- Holds a NEMA 17 stepper above a vertical ball screw, in line with it.
- Datum: screw axis, at the top face of the axis body; y backwards.
- Motor: face at height 10, pilot 22 mm across and 2 mm deep. M3 threads, 5 mm deep, lie 21.9 mm from the axis at front, back, left and right. Its corners reach 27.8 mm out on the same lines. Torque 0.4 N m, mass 0.28 kg.
- Axis body: side walls at x 21 to 42 on both sides, y -10 to 17, with M4 threads at x ±34, y -2 and 10.
- Behind y 17 a column ends 2 mm below the datum face.
- In front, a moving fork leaves 52 mm of width from y -23 to -31, and a plate passes at y -31.
- The motor is fitted to this part before both go on the machine.
- Build quantity: one a year.

The motor must sit 10 mm above the body and stay centred on the screw. The part is milled from 6061-T6, as a 6 mm plate with a raised ring and four 8 mm pads. Only these reach the full 10 mm, so little area has to be flat to the motor. The ring's 22.02 mm bore centres the pilot.

The M3 screws enter from below, and their heads must disappear. The rear one lies over the column, only 2 mm away, and the side ones lie over the body's walls. Counterbores 3.3 mm deep hide the 3 mm heads.

The M4 screws are countersunk from above. At x ±34 their heads clear the motor's corners by 1.7 mm, so a key reaches them with the motor in place.

The outline narrows to 20 mm at the front, y -27, and passes inside the fork.

The model, in CadQuery:

```python
"""Z motor plate."""

import math
import cadquery as cq

CLEAR = {2: 2.4, 2.5: 2.9, 3: 3.4, 4: 4.5, 5: 5.5, 6: 6.6, 8: 9}
COUNTERBORE = {2.5: 5, 3: 6, 4: 8, 5: 10, 6: 11, 8: 15}
SUNK_HEAD = 2.24  # ISO 10642: head over thread diameter
LEAD_IN = 0.4  # chamfer at the mouth of a seat
PILOT_D = 22
PRESS = 0.02
Z_MOTOR_Z = 326
Z_BODY_HALF = 42
Z_BODY_Z = (148, 316)
Z_MOUNT_T, Z_MOUNT_SCREWS, Z_MOUNT_OUTLINE = 6, (34, 8), [(10, -27), (27, -10, 5.5), (Z_BODY_HALF, -10), (Z_BODY_HALF, 17), (20, 17, 5.5), (10, 27)]
Z_PAD_D, Z_RING_D = 8, 27
NEMA_PITCH = 31
NEMA_TURN = 45


def prism(corners, height):
    """A polygon extruded from z = 0; a corner's third number rounds it."""
    body = cq.Workplane("XY").polyline([c[:2] for c in corners]).close().extrude(height)
    for x, y, *radius in corners:
        if radius:
            edge = cq.selectors.NearestToPointSelector((x, y, height / 2))
            body = body.edges(edge).fillet(radius[0])
    return body


def mirrored(half):
    """An outline from its right half."""
    return half + [(-x, *rest) for x, *rest in reversed(half)]


NEMA_HOLES = (NEMA_PITCH / math.sqrt(2), 45 + NEMA_TURN, 360, 4)  # radius, start, angle, count
SINK = {3: 3.3, 4: 4.4, 5: 5.4}  # depth of a counterbore that hides its head

top = Z_MOTOR_Z - Z_BODY_Z[1]

ring = cq.Workplane("XY").circle(Z_RING_D / 2).extrude(top)
pads = cq.Workplane("XY").polarArray(*NEMA_HOLES).circle(Z_PAD_D / 2).extrude(top)
part = prism(mirrored(Z_MOUNT_OUTLINE), Z_MOUNT_T).union(ring).union(pads)

# pilot seat
part = (
    part.copyWorkplane(cq.Workplane("XY", origin=(0, 0, top)))
    .hole(PILOT_D + PRESS)
    .faces(">Z")
    .edges(cq.selectors.RadiusNthSelector(-2))
    .chamfer(LEAD_IN)
)

# motor screws, heads in the underside
part = (
    part.faces("<Z")
    .workplane(origin=(0, 0, 0))
    .polarArray(*NEMA_HOLES)
    .cboreHole(CLEAR[3], COUNTERBORE[3], SINK[3])
)

# mounting screws
part = (
    part.copyWorkplane(cq.Workplane("XY", origin=(0, Z_MOUNT_SCREWS[1] / 2, Z_MOUNT_T)))
    .rarray(2 * Z_MOUNT_SCREWS[0], 1.5 * Z_MOUNT_SCREWS[1], 2, 2)
    .cskHole(CLEAR[4], SUNK_HEAD * 4, 90)
)

result = part
```
